Four of these hold the two decks of a palm-sized quadcopter apart, which makes 8,000 a year.

What each one has to do:
- keep the deck faces 20.0 mm apart
- take an M2 x 6 screw at each end, one through a 2.0 deck and one through a 1.5 deck
- stay clear of propeller tips that pass 3.7 from its axis
- at the rear, carry a soft sleeve that grips it all round
- bear a hard landing: 42 N along its axis, or 15 N of battery load pushing the upper deck sideways, at worst all on one post

It should be possible to fit it either way up.

At 8,000 a year this should be a bar job, so the outside is simply drawn 3.5 aluminium bar, faced to length, drilled and tapped. Both ends are alike, so it can't be fitted upside down. The plain round outside suits the sleeve, and the propeller tips clear it by 1.9.

The screws reach 4.0 and 4.5 into the post. The full thread is 5.6 deep, so neither bottoms before the deck is tight. The drill goes to 6.8 plus its point, which leaves over 5 of solid metal in the middle.

The weakest section is at the thread, with a wall of 0.75. If one post takes the whole 15 N sideways, held at both ends, it bends with 15 x 10 = 150 N mm over 3.76 mm³, or 40 MPa. That is far below the alloy's yield of about 270. The 42 N along the axis adds only 6 MPa. A 0.2 chamfer breaks the end edges.

The model, in build123d:

```python
"""Post."""

from math import radians, tan
from build123d import *

M2 = 2.0
M2_CORE = 1.6
POST_H = 20.0
POST_D, POST_CHAMFER = 3.5, 0.2
POST_THREAD, POST_DRILL = 5.6, 6.8
ON_FLOOR = (Align.CENTER, Align.CENTER, Align.MIN)


def turned(points):
    """A half section (radius, z) as a sketch for a revolve about z."""
    with BuildSketch(Plane.XZ, mode=Mode.PRIVATE) as section:
        Polygon(*points, align=None)
    return section.sketch


with BuildPart() as post:
    Cylinder(POST_D / 2, POST_H, align=ON_FLOOR)
    chamfer(post.edges().filter_by(GeomType.CIRCLE), POST_CHAMFER)
    point = M2_CORE / 2 / tan(radians(59))
    bore = [(0, 0), (M2 / 2, 0), (M2 / 2, POST_THREAD), (M2_CORE / 2, POST_THREAD), (M2_CORE / 2, POST_DRILL), (0, POST_DRILL + point)]
    revolve(turned(bore), Axis.Z, mode=Mode.SUBTRACT)
    revolve(turned([(r, POST_H - z) for r, z in bore]), Axis.Z, mode=Mode.SUBTRACT)

result = post.part
```
